When a robot on a four-legged stand starts and stops its swing, it tries to wind the stand up. Panels between the legs have to prevent that. This one fills the gap on the left or right side: 400 mm between the flat faces of two 80 mm box legs, and 552 mm from the floor plate to the top plate. All four neighbours are mild steel, and the stand is never taken apart.

The swing puts 3.4 kN along the panel's top edge, back and forth. After assembly a fitter must get a hand inside to tighten a cable clamp, which hangs in the middle of the stand, 296 to 312 mm above the panel's foot. Coolant that gets in must not stand more than 15 mm deep. Two per stand, so 3,000 a year.

Shear in its own plane is what a thin plate does well, so I take 6 mm S235, cut by laser to 400 x 552 mm and welded in all round. Whole, it would have 3,400 / (400 × 6) = 1.4 MPa.

The hand openings cost more than that. Three windows, 90 x 160 mm, stand side by side from 340 to 500 mm up, just above the clamp. They leave upright strips 30 and 35 mm wide. If these took all of the force, they would see about 70 MPa, but the far stiffer legs beside them take most of it. The windows' corners have 25 mm radii, which keeps cracks from starting there. Their edges are broken on both sides, since arms go through them.

Two 8 mm holes near the foot drain the stand down to 12 mm. The same holes screw the panel down while its edges are milled. Paint goes on after welding.

CAD program (FreeCAD, mm):

```python
"""Side web."""

import FreeCAD as App
import Part
from FreeCAD import Vector

PEDESTAL_HEIGHT = 600
PLATE = 25
FACED_PLATE = 23
LEG = 80
LEG_XS = (-280, 200)
LEG_LENGTH = PEDESTAL_HEIGHT - PLATE - FACED_PLATE
PEDESTAL_WEB = 6


def oblong(u0, u1, v0, v1, radius):
    box = Part.makeBox(u1 - u0, v1 - v0, PEDESTAL_WEB, Vector(u0, v0, 0))
    corners = [e for e in box.Edges if abs(e.Vertexes[0].Z - e.Vertexes[-1].Z) > PEDESTAL_WEB / 2]
    return box.makeFillet(radius, corners)


WEB_SLOTS = [oblong(u - 45, u + 45, 340, 500, 25) for u in (-125, 0, 125)]
WEB_DRAINS, HOLD_DOWN = [(-150, 16), (150, 16)], 8  # with the floor plate's holes inside the legs, they also hold the plates while their edges are broken
half = (LEG_XS[1] - LEG_XS[0] - LEG) / 2
SIDE_WEB = oblong(-half, half, 0, LEG_LENGTH, 6)

drains = [Part.makeCylinder(HOLD_DOWN / 2, PEDESTAL_WEB, Vector(x, y, 0)) for x, y in WEB_DRAINS]

result = SIDE_WEB.cut(WEB_SLOTS + drains)
Part.show(result)
```
